A magnetic fluid seal on an upright shaft holds 2 ml of fluid. None may drip into the vessel below, even if it all escapes. We need the part that closes the seal's underside and catches it, 200 a year.

Heights run upward from the housing's underside.

- **Housing:** a recess 114 mm across and 5 mm deep. Its face has six M4 threads on a 100 mm circle, the first at 0°, and a 2 mm breather at 47.5 mm radius and 210°. The breather must stay open to the space round the sleeve's end.
- **Lip seal:** sits in a 90 mm bore from 5.3 mm up, and mustn't drop out.
- **Sleeve:** turns at up to 800 rpm. It ends at 3 mm, with a 71 mm bore up to 6 mm. Outside, it widens from 73.4 to 74.9 mm at 5 mm.
- **Shaft:** 65 mm, passing through.

Solvent vapour at up to 135 °C, from vacuum to 3.5 bar, acts equally on both faces.

The plate must hold 2 ml round a turning sleeve without touching it. I turn it from 316L, which suits solvent vapour, and passivate it.

A trough from 69.5 to 83 mm across, 3 mm deep, holds π/4 × (83² − 69.5²) × 3 = 4.85 ml. The sleeve's end dips into it and takes up 0.7 ml, which leaves about 4.1 ml, twice the filling. The floor is 2 mm thick and lies 1 mm below the sleeve.

The inner rim stands between shaft and sleeve, so fluid running down the sleeve lands outside it. That space is 3 mm wide. A 1.5 mm rim leaves 0.75 mm on each side.

The flat top would cover the breather. Six bays, 12 mm across and 1 mm deep, open into the trough midway between the screws, so one lies under the breather whichever way the plate is fitted. Between the bays, the top reaches under the lip seal's edge and retains it.

Six countersunk holes centre the plate, as the 113 mm rim has 0.5 mm of play all round.

The model, in build123d:

```python
"""Catch plate."""

from build123d import *

BREAK = 0.5
CLEAR = {4: 4.5, 6: 6.6, 8: 9}
PLATE_D, PLATE_T, PLATE_BORE = 113, 5, 66.5
TROUGH_IN, TROUGH_OUT, TROUGH_H = 69.5, 83, 3
PLATE_CIRCLE = 100
PLATE_SCREWS = 6
PLATE_SINK = 9.2
BAY_D = 12
BAY_H = 1
BAY_R = 43
BREATHER_ANGLE = 180 / PLATE_SCREWS


def section(*corners):
    """Half section about z, from corners (diameter, z) or (diameter, z, chamfer)."""
    with BuildSketch(Plane.XZ) as sketch:
        Polygon(*[(d / 2, z) for d, z, *_ in corners], align=None)
        for d, z, *size in corners:
            if size:
                chamfer(sketch.vertices().sort_by_distance((d / 2, z))[0], *size)
    return sketch.sketch


def band(inner, outer, z, height):
    """Section of a plain ring or groove."""
    return section((inner, z), (outer, z), (outer, z + height), (inner, z + height))


with BuildPart() as plate:
    revolve(section((PLATE_BORE, 0, BREAK), (PLATE_D, 0, BREAK), (PLATE_D, PLATE_T, BREAK), (PLATE_BORE, PLATE_T)))
    revolve(band(TROUGH_IN, TROUGH_OUT, PLATE_T - TROUGH_H, TROUGH_H), mode=Mode.SUBTRACT)
    with Locations((0, 0, PLATE_T)), PolarLocations(BAY_R, PLATE_SCREWS, BREATHER_ANGLE):
        Hole(BAY_D / 2, BAY_H)
    with Locations(Rot(180, 0, 0)), PolarLocations(PLATE_CIRCLE / 2, PLATE_SCREWS):
        CounterSinkHole(CLEAR[4] / 2, PLATE_SINK / 2, counter_sink_angle=90)

result = plate.part
```
